- Carries one driven wheel of a patrol robot and lets it rise and fall on a spring.
- Datum: the wheel's axle; distances run back and up.
- At the datum a hub housing bolts to the outer side and a gearbox to the inner side. Their 60 mm spigots are 4 and 3 mm long and share four M6 screws on a 100 mm circle.
- Pivot: a steel tube of 40 mm, fixed square to this part, 150 back and 33 down.
- Damper: a rubber bush of 20 mm, 85 ahead and 13 down.
- A frame rail lies overhead from 73 back, its underside 3 below the axle. The arm swings about 5.5 degrees each way.
- Load: 600 N up at the wheel, 100 mm outboard of the hub's face; three times that over bumps.
- Wet and gritty. 300 a year.

The wheel stands well outboard, so the arm is mostly twisted. One flat plate can hold all four interfaces in line, which a welded box would only do after machining. It is laser cut from 12.7 mm S355, thick enough for both spigots to enter one bore.

Behind the hub the plate drops to a neck about 51 mm deep, which passes under the rail and clears it by about 3 mm at full bump. Over a bump the neck carries 1,800 N × 106 mm = 191 N m of twist, or about 80 MPa of shear, which S355 bears easily.

The laser leaves the 60 mm seat too rough for a spigot. It is bored, with a 0.5 mm chamfer on both sides to lead the parts in, and the bush's eye is reamed. The pivot hole is 40.3, loose enough to slip the tube in for welding.

The model, in build123d:

```python
"""Swing arm."""

import math
from functools import cache
from build123d import *

SLAB = 12.7
LEAD_IN = 0.5
CLEAR = {3: 3.4, 4: 4.5, 5: 5.5, 6: 6.6, 8: 9, 10: 11, 12: 12.5}
TYRE_D = 290
AXLE_Z = TYRE_D / 2
ARM = 150
PIVOT_Z = 112
HUB_SPIGOT = 60
HUB_PCD = 100
PIVOT_D = 40
DAMPER_FOOT = (-85, -13)
BUSH_D = 20
FLIP = Rot(180, 0, 0)
CUT = Mode.SUBTRACT


def ring(pcd, count=4, start=45):
    """Evenly spaced points on a pitch circle."""
    return [(pcd / 2 * math.cos(a), pcd / 2 * math.sin(a)) for a in (math.radians(start + 360 * k / count) for k in range(count))]


def lead_ins(places, d):
    """Cutters for the chamfer at the mouth of a seat."""
    return [p * Solid.make_cone(d / 2 + LEAD_IN, d / 2 - LEAD_IN, 2 * LEAD_IN, Plane((0, 0, 0), z_dir=(0, 0, -1))) for p in places]


@cache
def arm_plate():
    """x runs back and y up from the axle. Its neck passes under the low rail to the pivot."""
    (x, y), drop = DAMPER_FOOT, PIVOT_Z - AXLE_Z
    corners = [((x - 17, y - 18), 16), ((0, -68), 60), ((ARM + 27, drop - 27), 25), ((ARM + 27, drop + 29), 25),
               ((61, -14), 10), ((61, 60), 45), ((-58, 60), 45), ((-58, y + 17), 6), ((x - 17, y + 17), 16)]  # with their radii
    with BuildPart() as part:
        with BuildSketch() as sketch:
            Polygon(*[p for p, _ in corners], align=None)
            for p, r in corners:
                fillet(sketch.vertices().sort_by_distance(p)[0], r)
            for d, points in ((HUB_SPIGOT, [(0, 0)]), (CLEAR[6], ring(HUB_PCD)), (PIVOT_D + 0.3, [(ARM, drop)]), (BUSH_D, [DAMPER_FOOT])):
                with Locations(points):
                    Circle(d / 2, mode=CUT)
        extrude(amount=SLAB / 2, both=True)
    return part.part


@cache
def make_swing_arm():
    with BuildPart() as part:
        add(arm_plate())
        add(lead_ins([Pos(0, 0, SLAB / 2), Pos(0, 0, -SLAB / 2) * FLIP], HUB_SPIGOT), mode=CUT)
    return part.part


result = make_swing_arm()
```
